A steel bath pan hangs inside an aluminium jacket, and a ring has to join them at the top. Datum: the pan's upper face, on the bath's axis; depths go down.

The pan's flange is 282 mm across and 0.91 mm thick, flat underneath from 132.5 mm radius outward. Its wall is 254.8 mm across outside. The jacket is 286 mm across outside, with a 1.21 mm wall and its top edge at depth 25. Ties hold the pan down, so the ring is trapped between flange and jacket. Two handles, opposite each other, are screwed on from inside with 2.9 mm screws at depth 15; each screw may lift the ring with up to 40 N.

The bath may hold oil at 210 °C. Spills of water or oil mustn't reach the electrical space between pan and jacket. Sealant may be used. 3,000 a year.

Heat picks the material: the ring touches a pan at up to 210 °C under load, where most moulding plastics soften. PPS with 40% glass stays stiff there, and conducts far less heat to the jacket than metal would.

A shelf, 2.5 mm thick and starting at 133 mm radius, carries the pan's flange on its flat part. It stays 5.6 mm away from the pan's wall. From the shelf a band, about 3.7 mm thick, goes down to the jacket's edge, and a 5 mm spigot enters the jacket with a 0.8 mm gap for a silicone bead. A second bead seals the flange.

The ring's top is level with the pan and surrounds its cut edge. An outer lip reaches 145.5 mm radius, 2.5 mm beyond the jacket, so drips fall clear of the joint. Two 3.4 mm holes for the handle screws are drilled after moulding, which saves slides. They open into the electrical space and leave 0.25 mm round each 2.9 mm screw, which neither bead closes: past a dry screw, a spill that runs behind a handle can creep in. So each screw goes in with the beads' silicone round its shank and under its head. Whoever changes a handle seals its screw afresh.

The model, in CadQuery:

```python
"""Bath rim. z goes up along the bath's axis; the pan's upper face, the datum for depths, is at z = 246."""

from math import cos, radians, sin
import cadquery as cq

THIN = 1.21
M3_CLEAR = 3.4


def polar(r, angle):
    return r * cos(radians(angle)), r * sin(radians(angle))


BATH_R = 143
PAN_T = 0.91
PAN_TOP = 246
PAN_RIM = 141
JACKET_Z = (62, 221)
HANDLE_AIMS = (250, 70)
HANDLE_SCREWS = (211, 231)


def on_bath(aim, z, r=BATH_R):
    """A workplane on the bath's wall that faces outward."""
    return cq.Workplane(cq.Plane(origin=(*polar(r, aim), z), xDir=(0, 0, 1), normal=(*polar(1, aim), 0)))


moulded = False

seat, band, inside = PAN_TOP - PAN_T, JACKET_Z[1], BATH_R - THIN - 0.8
side = [
    (133, seat), (PAN_RIM + 0.4, seat), (PAN_RIM + 0.5, PAN_TOP), (143.5, PAN_TOP),
    (145.5, 242.5), (145.5, 241.5), (BATH_R, 241.5), (BATH_R - 0.2, band),
    (inside, band), (inside - 0.2, band - 5), (139.3, band - 5), (139, seat - 2.5), (133, seat - 2.5),
]
profile = (
    cq.Sketch()
    .polygon(side + side[:1])
    .vertices(cq.selectors.NearestToPointSelector((139, seat - 2.5, 0)))
    .fillet(1)
    .reset()
)
rim = cq.Workplane("XZ").placeSketch(profile).revolve(360, (0, 0, 0), (0, 1, 0))

if not moulded:
    for aim in HANDLE_AIMS:
        rim = rim.cut(on_bath(aim, HANDLE_SCREWS[1], BATH_R + 1).circle(M3_CLEAR / 2).extrude(-6))  # the screw is sealed in with silicone

result = rim
```
